- Turns a helicopter blade's grip about its pitch axis when a link pushes it.
- Datum: the pitch axis where it crosses the rotor shaft; x outward along the blade, y toward the trailing edge.
- The link's ball must sit at x = 0, y = −30, on the axis about which the head rocks. Its M2 screw lies along x, and the ball's seat is 4 mm from its centre, outboard.
- The grip has a slot 7.02 mm wide from x = 28.5 to 49, its floor at y = −10.7, with M2.5 threads at x = 36.5 and 41.5.
- A fixed hub, 26 mm across, fills the axis out to x = 27. The arm swings round it.
- Load: 30 N up and down, once a turn at 1,400 rpm.
- 120 a year, one for each blade of 60 two-bladed helicopters.

The ball's place settles the shape: the arm is bolted at x = 36 to 42 but must reach back to x = 0, past the hub. So it runs as a slanting neck from the grip's slot to a pad at y = −30 and stays about 0.7 mm off the hub's edge at any pitch.

It is a flat profile 7 mm thick, milled from 6061 plate. The thickness fills the slot with 0.02 mm of play. The slot's walls then take the twist from the link, and the two M2.5 screws mainly hold the arm down.

The neck is narrowest, about 4.2 mm, where it leaves the grip. There 30 N on a lever of some 33 mm gives 980 / 34 = 29 MPa. That is low enough for a load that comes back 23 times a second. The corners on the neck have a 4 mm radius for the same reason.

The pad's inboard face lies at x = 4 and has an M2 thread 5 mm deep, so the seated ball lands on x = 0.

The model, in build123d:

```python
"""Pitch arm."""

import math
from build123d import *

def grid(xs, ys):
    return [(x, y) for x in xs for y in ys]


PITCH = {2: 0.4, 2.5: 0.45, 3: 0.5, 4: 0.7, 5: 0.8, 6: 1, 8: 1.25}
CLEAR = {2: 2.2, 2.5: 2.7, 3: 3.2, 4: 4.3, 5: 5.3, 6: 6.4}
BALL_STAND = 4
ARM_FLAT, ARM_PAD, ARM_W, ARM_SCREWS, PITCH_R = 10.7, 5.4, 7, (36.5, 41.5), 30  # the arm is keyed into a slot of the grip


def outline(points, radius=0):
    """A polygon with rounded corners; a point's third value is its own radius."""
    points = [(Vector(p[0], p[1]), p[2] if len(p) > 2 else radius) for p in points]
    if sum(a.cross(b).Z for (a, _), (b, _) in zip(points, points[1:] + points[:1])) < 0:
        points.reverse()
    edges, ends = [], []
    for k, (corner, r) in enumerate(points):
        u, v = ((points[j % len(points)][0] - corner).normalized() for j in (k - 1, k + 1))
        half = math.radians(u.get_angle(v)) / 2
        ends.append([corner + w * (r / math.tan(half)) for w in (u, v)])
        if r:
            edges.append(Edge.make_three_point_arc(ends[-1][0], corner + (u + v).normalized() * (r / math.sin(half) - r), ends[-1][1]))
    edges += [Edge.make_line(a[1], b[0]) for a, b in zip(ends, ends[1:] + ends[:1]) if (a[1] - b[0]).length > 1e-6]
    face = Face(Wire(edges))
    return face if face.normal_at().Z > 0 else -face


def prism(plane, sketch, start, end, mode=Mode.ADD):
    """Extrudes a sketch from start to end along the plane's normal."""
    extrude(plane.offset(start) * sketch, amount=end - start, dir=plane.z_dir, mode=mode)


def holes(plane, spots, d, depth=None):
    """Holes that go in from the plane, against its normal; without a depth, right through."""
    start, length = (-depth, depth) if depth else (-1000, 2000)
    add([Solid.make_cylinder(d / 2, length, Plane(plane.from_local_coords((*spot, start)), plane.x_dir, plane.z_dir)) for spot in spots], mode=Mode.SUBTRACT)


def tapped(plane, spots, m, depth):
    """Blind threads, drilled three pitches deeper."""
    holes(plane, spots, m, depth)
    holes(plane, spots, round((m - PITCH[m]) * 20) / 20, depth + 3 * PITCH[m])


pad, end = -ARM_FLAT - ARM_PAD, ARM_SCREWS[1] + 4
with BuildPart() as arm:
    prism(Plane.XY, outline([(end, -ARM_FLAT, 0), (end, pad, 1), (31, pad, 4), (12, -PITCH_R - 3.5, 4), (BALL_STAND, -PITCH_R - 3.5, 1), (BALL_STAND, 3.5 - PITCH_R, 1),
                             (11, 3.5 - PITCH_R, 4), (27, -14, 4), (30, -ARM_FLAT, 0)]), -ARM_W / 2, ARM_W / 2)
    holes(Plane.XZ, grid(ARM_SCREWS, [0]), CLEAR[2.5])
    tapped(Plane.YZ.offset(BALL_STAND).reverse(), [(-PITCH_R, 0)], 2, 5)

result = arm.part
```
